A robot's track sprocket is split at the middle of the track, and this is the half away from the robot. The inner half has 14 pockets, seven 10.2 mm holes on a 60 mm circle and fourteen 14 mm holes on a 120 mm circle in line with the pockets. Sleeves 10 mm thick and 30 mm long pass through both halves and are clamped between a steel hub flange and a 4 mm ring; the hub's barrel is 33.9 mm. The belt, 70 mm wide, lies on a 170 mm circle. Its lugs are 11 mm high, 24 mm wide across the track, and 18 mm long at the foot, 10 at the tip. The sprocket passes 56 N m at peak, in mud and grit. We need 200 a year.

HDPE runs quietly on the rubber lugs and sheds mud. The disc is turned from black rod, then the pockets are milled from the mating face, where a cutter reaches them freely.

Each pocket is 13 mm deep, so two halves give a 24 mm lug 1 mm a side. It is 18 mm wide with a slightly flared mouth, so it drives on the lug's foot. The round root lies 2.5 mm below the lug's tip and opens into a 14 mm hole, through which packed mud is pushed out.

The web is 15 mm thick, half a sleeve's length, so the screws clamp metal and don't crush plastic. At peak each sleeve pushes with 56 / 0.03 / 7 = 267 N, under 1 MPa on the plastic. Outside the web the face is dished, leaving a rim 16 mm thick and 33 mm wide under the belt.

CAD program (CadQuery, mm):

```python
"""Outer sprocket half."""

import math
import cadquery as cq

LUG_W = 24
LUG_H = 11
LUG_FOOT = 18
LUG_TOP = 10
TEETH = 14
SPROCKET = (-310, 105, 85)
WHEEL_HALF = 33
RIM_T = 16
RIM_EDGE = 2
GROOVE_W = LUG_W + 2
LEAD_IN = 0.5
SPROCKET_WEB, SPROCKET_PCD = 15, 60
SPROCKET_BOLTS = TEETH // 2  # the pockets of the two halves line up however they are bolted
SLEEVE_HOLE = 10.2
POCKET_PLAY, POCKET_AT = 0.4, 80.5  # middle of the round root, which clears a lug as it swings in and out
MUD_HOLE, MUD_PCD, MUD_WAY = 14, 120, 10  # each pocket opens into a hole through both halves
HUB_BARREL = 34


def section(*corners):
    """Half section of a round piece from (diameter, z) corners."""
    return cq.Workplane("XZ").polyline([(d / 2, z) for d, z in corners]).close()


def ring_of(pcd, count, start=0):
    return [(pcd / 2 * math.cos(a), pcd / 2 * math.sin(a)) for a in (math.radians(start + 360 * k / count) for k in range(count))]


SPROCKET_HOLES = ring_of(SPROCKET_PCD, SPROCKET_BOLTS)
MUD_HOLES = ring_of(MUD_PCD, TEETH)


def pocket_flank():
    """One flank of a pocket on +x, from its mouth to its round root: it bears on the lug's foot, and is relieved below."""
    taper, half, over = (LUG_FOOT - LUG_TOP) / 2 / LUG_H, LUG_FOOT / 2, 5
    return [(SPROCKET[2] + over, half + POCKET_PLAY + over * taper), (SPROCKET[2] - POCKET_PLAY / taper, half), (POCKET_AT, half)]


tread, dish = 2 * SPROCKET[2], 2 * (SPROCKET[2] - RIM_T)
half = (
    section((HUB_BARREL, 0), (tread, 0), (tread, WHEEL_HALF), (dish, WHEEL_HALF), (dish, SPROCKET_WEB), (HUB_BARREL, SPROCKET_WEB))
    .revolve(360, (0, 0, 0), (0, 1, 0))
    .edges("%CIRCLE").edges(cq.selectors.RadiusNthSelector(0)).chamfer(LEAD_IN)
    .faces(">Z").edges().fillet(RIM_EDGE)
)

flank = pocket_flank()
mud_way = (
    cq.Workplane("XY", origin=(MUD_PCD / 2, 0, 0))
    .box(POCKET_AT - MUD_PCD / 2, MUD_WAY, GROOVE_W / 2, centered=(False, True, False))
)
pocket = (
    cq.Workplane("XY")
    .polyline(flank)
    .threePointArc((POCKET_AT - LUG_FOOT / 2, 0), (POCKET_AT, -LUG_FOOT / 2))
    .lineTo(flank[1][0], -flank[1][1])
    .lineTo(flank[0][0], -flank[0][1])
    .close()
    .extrude(GROOVE_W / 2)
    .union(mud_way)
)
for k in range(TEETH):
    half = half.cut(pocket.rotate((0, 0, 0), (0, 0, 1), 360 * k / TEETH))

result = (
    half.copyWorkplane(cq.Workplane("XY", origin=(0, 0, WHEEL_HALF)))
    .pushPoints(SPROCKET_HOLES).hole(SLEEVE_HOLE)
    .pushPoints(MUD_HOLES).hole(MUD_HOLE)
)
```
